This is the face half of a twin-stick remote. Datum: x from the middle, y up from the lower edge, z outward from the seam.

The rear shell meets it at z 0, 130 wide and 62 high, with 1.7 mm screws from behind at (±58.9, 39.4) and (±58.6, 14.3). The circuit board hangs with its top at z -5 from (±33, 43) and (±29.5, 19.5). Stick domes of radius 13.6 tilt 25° about (±47, 27), z 1. Keys of 8 mm stand at (±43.5, 46.8) and (±53.7, 46.8), and four of 6.4 mm on a 6.4 radius round (20.2, 29.8); their flanges lie below z 7.4. Lamp pegs of 0.9 stand at x ±2.35 and ±7.05, y 45.2.

Antenna necks of 8.9 at (±36.3, 61.4) and shoulder keys, 13 wide on a 15.3° slope, at (±53.2, 59.7) straddle the seam. Phone arms fill the front below y 10 to 13. Keys take 1.6 N, shoulder keys 2.6 N. 200,000 yearly.

Nearly everything the thumbs touch is located by this shell, so I put the guides in it and let one mould hold their positions. It is ABS with a 1.4 mm wall, parted at the seam.

The face is highest in the middle, at z 12.2, and falls toward the sides. Collars run down from it to z 7.4 around each key hole. They guide the key and trap its flange. Each stick gets a 31.8 mm bezel whose inside follows the dome and narrows to 23 mm, so the dome can't come out. A solid ring, about 4 mm wide and 3 to 4 mm high on a 1.4 mm wall, would show sinks and hold up every shot while it cools. So the bezel has a ring groove from behind, 26.6 mm across inside and 29.2 mm outside, up to z 9.4, which leaves walls of 1 to 2 mm. It stays thicker where it runs into the case-screw bosses and, at up to 2.9 mm, into the case's side wall and the wall above the phone arms.

Four posts reach down to z -5 and carry the board, so a key press goes straight back into the face. The case-screw bosses end in spigots 0.7 mm past the seam, which locate the rear shell. Long bosses and their pilots have draft to leave the core.

The antenna and shoulder-key openings are halved at the seam, so those pieces are laid in before closing. A ledge under each shoulder key's front edge keeps it from rocking. Lamp holes are 1.1 mm.

The model, in CadQuery:

```python
"""Remote front."""

from math import cos, radians, sin, tan
import cadquery as cq

DRAFT = 0.7
BOSS_DRAFT = 1.3
DEEP_PILOT = 1.42                # the mouth of a pilot that has draft
BOSS_D = 3.6
KEY_PLAY = 0.3
CASE_WALL = 1.4
CASE = [(26, 0, 110), (61.6, 5.2, 3.2), (65.2, 32, 90), (62.4, 57.2, 4), (45.5, 61.8, 3), (40, 60.6, 3)]
FACE = [(26, 2, 110), (59.4, 6.8, 3.2), (62.8, 32, 90), (60, 54.8, 4), (45.5, 58.2, 3), (38.5, 55, 3)]
FACE_KNEE = 7.6
FACE_Z = 12.2
FACE_SAG = 3.8
FACE_ROUND = 2
STICK = (47, 27)
BEZEL_R = 15.9
LARGE_KEYS = [(x, 46.8) for x in (-53.7, -43.5, 43.5, 53.7)]
LARGE_KEY_D = 8
KEY_PAD, KEY_PAD_R = (20.2, 29.8), 6.4
SMALL_KEYS = [(KEY_PAD[0] + KEY_PAD_R * x, KEY_PAD[1] + KEY_PAD_R * y) for x, y in ((1, 0), (0, 1), (-1, 0), (0, -1))]
SMALL_KEY_D = 6.4
KEY_SEAT = 7.4
PILOT_LAMPS, PILOT_D = [(4.7 * (k - 1.5), 45.2) for k in range(4)], 1.1
TRIGGER, TRIGGER_SLOPE = (53.2, 59.7), 15.3
TRIGGER_PLAN = [(-6.2, -7, 1), (6.3, -4.8, 1), (6.5, 0), (6.3, 2.6, 1), (-6.3, 4, 1), (-6.5, 0)]
MAST_X = 36.3
MAST_Y = 61.4
MAST_NECK = 9.1
HOLDER_SEAM = [(29.5, 13.2), (33, 9.9), (50, 9.9), (56, 11.4), (70, 11.4)]
CASE_SCREWS = [(side * x, y) for x, y in ((58.9, 39.4), (58.6, 14.3)) for side in (1, -1)]
CASE_SPIGOT = -0.7
PANEL_SCREWS = [(side * x, y) for x, y in ((33, 43), (29.5, 19.5)) for side in (1, -1)]
RADIO_Z = -5

XY = cq.Plane.XY()


def sketch(points, at=XY, z=0):
    """A polygon; a third number rounds that corner."""
    wire = cq.Wire.makePolygon([cq.Vector(p[0], p[1], z) for p in points], close=True)
    for x, y, radius in (p for p in points if len(p) > 2):
        corner = min(wire.Vertices(), key=lambda v: (v.Center() - cq.Vector(x, y, z)).Length)
        wire = wire.fillet2D(radius, [corner])
    return wire.moved(at.location)


def both(half):
    """A whole outline from its half at +x."""
    return half + [(-p[0], *p[1:]) for p in half[::-1] if p[0]]


def flipped(points, sx=1):
    return [(sx * p[0], *p[1:]) for p in points]


def inset(points, by):
    """The outline with every side moved inward."""
    sense = 1 if sum(a[0] * b[1] - b[0] * a[1] for a, b in zip(points, points[1:] + points[:1])) > 0 else -1
    moved = []
    for a, b, c in zip(points[-1:] + points[:-1], points, points[1:] + points[:1]):
        m, n = (cq.Vector(p[1] - q[1], q[0] - p[0], 0).normalized() * sense for p, q in ((a, b), (b, c)))
        shift = (m + n) * (by / (1 + m.dot(n)))
        convex = m.cross(n).z * sense > 0
        moved.append((b[0] + shift.x, b[1] + shift.y, *(max(r - by if convex else r + by, 0.3) for r in b[2:])))
    return moved


def stack(levels, at=XY):
    """A loft through (height, outline) levels."""
    wires = [sketch(points, at, z) for z, points in levels]
    return cq.Workplane(at).newObject(wires).toPending().loft(ruled=True)


def prism(points, z0, z1, draft=0.0, at=XY):
    """The outline at z0, drawn to z1 and narrowing by the draft angle."""
    if draft:
        return stack([(z0, points), (z1, inset(points, abs(z1 - z0) * tan(radians(draft))))], at)
    return cq.Workplane(at).newObject([sketch(points, at, z0)]).toPending().extrude(z1 - z0)


def post(place, d, z0, z1, draft=0.0, at=XY):
    """A round boss or hole, d across at z0, narrowing by the draft angle toward z1."""
    if draft:
        return turned([(0, z0), (d / 2, z0), (d / 2 - abs(z1 - z0) * tan(radians(draft)), z1), (0, z1)], place, at)
    return cq.Workplane(at).workplane(offset=z0).center(*place).circle(d / 2).extrude(z1 - z0)


def turned(profile, place=(0, 0), at=XY):
    """A profile of (radius, height) revolved about the plane's normal through a place."""
    plane = cq.Plane(at.toWorldCoords(place), at.xDir, at.yDir * -1)
    return cq.Workplane(plane).newObject([sketch(profile, plane)]).toPending().revolve(360, (0, 0), (0, 1))


def front_skin(wall=0.0):
    """The front shell and the holder arms as one body; with a wall, the room in it."""
    case, face = inset(both(CASE), wall), inset(both(FACE), wall * 1.1)
    edge = FACE_Z - wall - FACE_SAG
    crown = (
        cq.Workplane("XZ")
        .workplane(offset=5)
        .moveTo(-70, edge)
        .threePointArc((0, FACE_Z - wall), (70, edge))
        .lineTo(70, -5)
        .lineTo(-70, -5)
        .close()
        .extrude(-75)
    )
    body = stack(
        [(-int(bool(wall)), case), (FACE_KNEE - wall / 3, inset(case, 0.5)), (FACE_Z + 0.3 - wall / 3, face)]
    ).intersect(crown)
    if not wall:
        body = body.faces(">Z").edges().fillet(FACE_ROUND)
    return body


def above_holder(lift=0.0):
    return both([(x, y + lift) for x, y in HOLDER_SEAM] + [(70, 80)])


def trigger_plane(side):
    """On the sloping top corner: x along the slope toward +x on both sides, the normal pointing out of the case."""
    a = radians(TRIGGER_SLOPE)
    return cq.Plane((side * TRIGGER[0], TRIGGER[1], 0), (cos(a), -side * sin(a), 0), (side * sin(a), cos(a), 0))


def mast_plane(side):
    return cq.Plane((side * MAST_X, MAST_Y, 0), (1, 0, 0), (0, 1, 0))


def mast_collars():
    collars = cq.Workplane()
    for side in (1, -1):
        collars = collars.union(turned([(0, -2.6), (7.9, -2.6), (7.9, -0.2, 0.3), (0, 0.1)], at=mast_plane(side)))
    return collars


def top_openings():
    """The antennas' holes and the shoulder keys' windows, half in each shell."""
    openings = cq.Workplane()
    for side in (1, -1):
        openings = openings.union(post((0, 0), MAST_NECK, -4, 1, at=mast_plane(side)))
        openings = openings.union(prism(inset(flipped(TRIGGER_PLAN, side), -0.25), -3, 3, at=trigger_plane(side)))
    return openings


TRIGGER_FLANGE = -3.2

room = front_skin(CASE_WALL).intersect(prism(above_holder(CASE_WALL), -1, 14, 1))

fittings = cq.Workplane()
for place in CASE_SCREWS:
    fittings = fittings.union(post(place, BOSS_D + 0.2, 0, FACE_Z, -BOSS_DRAFT))
for place in LARGE_KEYS:
    fittings = fittings.union(post(place, LARGE_KEY_D + 2.8, KEY_SEAT, FACE_Z, -1))
for place in SMALL_KEYS:
    fittings = fittings.union(post(place, SMALL_KEY_D + 3.1, KEY_SEAT, FACE_Z, -1))
fittings = fittings.union(post(KEY_PAD, 9.5, KEY_SEAT, FACE_Z))
fittings = fittings.cut(post(KEY_PAD, 3.4, KEY_SEAT, FACE_Z, 1))
for side in (1, -1):                                   # a ledge under each shoulder key's front edge keeps it from rocking
    ledge = TRIGGER_FLANGE - KEY_PLAY
    fittings = fittings.union(
        prism([(-3, -5.5), (3, -5.5), (3.1, -FACE_Z), (-3.1, -FACE_Z)], ledge - 1, ledge, at=trigger_plane(side))
    )
fittings = fittings.intersect(front_skin(CASE_WALL / 2))

shell = (
    front_skin()
    .union(mast_collars())
    .intersect(prism(above_holder(), -1, 14, 1))
    .cut(room)
    .union(fittings)
)
for side in (1, -1):                                   # bezel round each stick, with a ball socket for its dome
    centre = (side * STICK[0], STICK[1])
    shell = shell.union(
        turned([(0, 7.7), (BEZEL_R, 7.7), (BEZEL_R, 10.2), (BEZEL_R - 0.8, 11.9, 0.8), (0, 11.9)], centre)
    )
    shell = shell.cut(
        turned([(0, 6), (13.2, 6), (11.5, 9), (11.5, 9.7), (12.7, 11.3), (13.3, 11.3), (13.35, 10.8), (13.85, 10.8), (14, 14), (0, 14)], centre)
    )
    shell = shell.cut(turned([(13.3, 7), (14.6, 7), (14.57, 9.4), (13.33, 9.4)], centre))      # a groove from behind cores the bezel against sinks
shell = shell.cut(top_openings())
shell = shell.cut(cq.Workplane(origin=(0, 35, -20)).box(160, 90, 20, centered=(True, True, False)))

pegs = cq.Workplane()
for place in CASE_SCREWS:                              # spigots that locate the rear shell
    r = BOSS_D / 2
    pegs = pegs.union(
        turned([(0, 0.1), (r, 0.1), (r, CASE_SPIGOT + 0.3), (r - 0.3, CASE_SPIGOT), (0, CASE_SPIGOT)], place)
    )
for place in PANEL_SCREWS:
    pegs = pegs.union(post(place, BOSS_D - 0.1, RADIO_Z, FACE_Z - 1.6, -DRAFT))
    pegs = pegs.cut(post(place, DEEP_PILOT, RADIO_Z, RADIO_Z + 6, DRAFT))
shell = shell.union(pegs)

holes = cq.Workplane()
for place in CASE_SCREWS:
    holes = holes.union(post(place, DEEP_PILOT, CASE_SPIGOT, 5.5, DRAFT))
for places, d in ((LARGE_KEYS, LARGE_KEY_D), (SMALL_KEYS, SMALL_KEY_D)):
    for place in places:
        holes = holes.union(post(place, d + 0.4, KEY_SEAT - 1, FACE_Z + 1, -DRAFT))
for place in PILOT_LAMPS:
    holes = holes.union(post(place, PILOT_D, FACE_Z - 3, FACE_Z + 1))

result = shell.cut(holes)
```
